- Backs up a thin intake reed in a compressor and stops it at a lift of 3 to 5 mm.
- Datum: the axis of the M6 bolt that clamps seat, reed and holder; x toward the reed's tip; z from the reed's back, away from the seat; mm.
- Reed: 0.3 thick, 16 wide, round ends, tip at x = 60.
- The pocket round all three is 16.5 wide, with a round end centred at x = 0; it reaches to x = 14, and its rim lies at z = 1.7.
- A sleeve, 11 across, presses on the holder round the bolt.
- Free room: to z = 20.
- The reed taps it up to 50 times a second, driven by about 0.05 bar. Cool, filtered air with some oil.
- Needed: 40,000 a year.

The blows are light, so a plain strip of DC01 steel, 2 thick, will do without hardening. It is blanked and bent on a multi-slide, then zinc plated against damp.

The holder lies flat on the reed as far as x = 9, which clears the sleeve's edge at 5.5 and clamps the reed evenly. From there it rises in a straight ramp that would reach 4 at x = 60. A reed bent from its root curves away below such a ramp and meets it only near the tip, so it is not forced round the bend.

The strip is 16 wide with round ends and one 6.6 hole. Its flat root lies 1.7 deep in the pocket, which stops it from turning when the bolt is tightened. It ends at x = 59.5 and so backs nearly the whole reed.

The model, in FreeCAD:

```python
"""Check holder."""

import math

import FreeCAD as App
import Part
from FreeCAD import Vector

M6_CLEAR = 6.6
STRIP_W = 16
STRIP_END = 8
STRIP_ROOT = 9
HOLDER_T = 2
BEND_R = 8
CHECK_L = 60
RAMP = [(-STRIP_END, 0), (STRIP_ROOT, 0), (CHECK_L, 4)]


def strip(length):
    """A round-ended strip that runs from its bolt toward +x."""
    r = STRIP_W / 2
    far = length - STRIP_END
    z = -5
    outline = Part.Wire([
        Part.LineSegment(Vector(0, -r, z), Vector(far, -r, z)).toShape(),
        Part.Arc(Vector(far, -r, z), Vector(far + r, 0, z), Vector(far, r, z)).toShape(),
        Part.LineSegment(Vector(far, r, z), Vector(0, r, z)).toShape(),
        Part.Arc(Vector(0, r, z), Vector(-r, 0, z), Vector(0, -r, z)).toShape(),
    ])
    body = Part.Face(outline).extrude(Vector(0, 0, 15))
    return body.cut(Part.makeCylinder(M6_CLEAR / 2, 15, Vector(0, 0, z)))


def bent(side_view, radius):
    """Sheet whose underside follows side_view."""
    start, bend, end = side_view
    slope = math.atan2(end[1] - bend[1], end[0] - bend[0])
    center_x = bend[0] - radius * math.tan(slope / 2)
    center_z = bend[1] + radius

    def point(x, z):
        return Vector(x, -STRIP_W, z)

    def on_bend(r, angle):
        return point(center_x + r * math.sin(angle), center_z - r * math.cos(angle))

    top_r = radius - HOLDER_T
    bottom_start = point(*start)
    bottom_end = point(*end)
    top_end = point(
        end[0] - HOLDER_T * math.sin(slope),
        end[1] + HOLDER_T * math.cos(slope),
    )
    top_start = point(start[0], start[1] + HOLDER_T)
    profile = Part.Wire([
        Part.LineSegment(bottom_start, on_bend(radius, 0)).toShape(),
        Part.Arc(
            on_bend(radius, 0), on_bend(radius, slope / 2), on_bend(radius, slope)
        ).toShape(),
        Part.LineSegment(on_bend(radius, slope), bottom_end).toShape(),
        Part.LineSegment(bottom_end, top_end).toShape(),
        Part.LineSegment(top_end, on_bend(top_r, slope)).toShape(),
        Part.Arc(
            on_bend(top_r, slope), on_bend(top_r, slope / 2), on_bend(top_r, 0)
        ).toShape(),
        Part.LineSegment(on_bend(top_r, 0), top_start).toShape(),
        Part.LineSegment(top_start, bottom_start).toShape(),
    ])
    return Part.Face(profile).extrude(Vector(0, 2 * STRIP_W, 0))


holder = bent(RAMP, BEND_R + HOLDER_T).common(strip(CHECK_L - 0.5)).removeSplitter()

result = holder
Part.show(result)
```
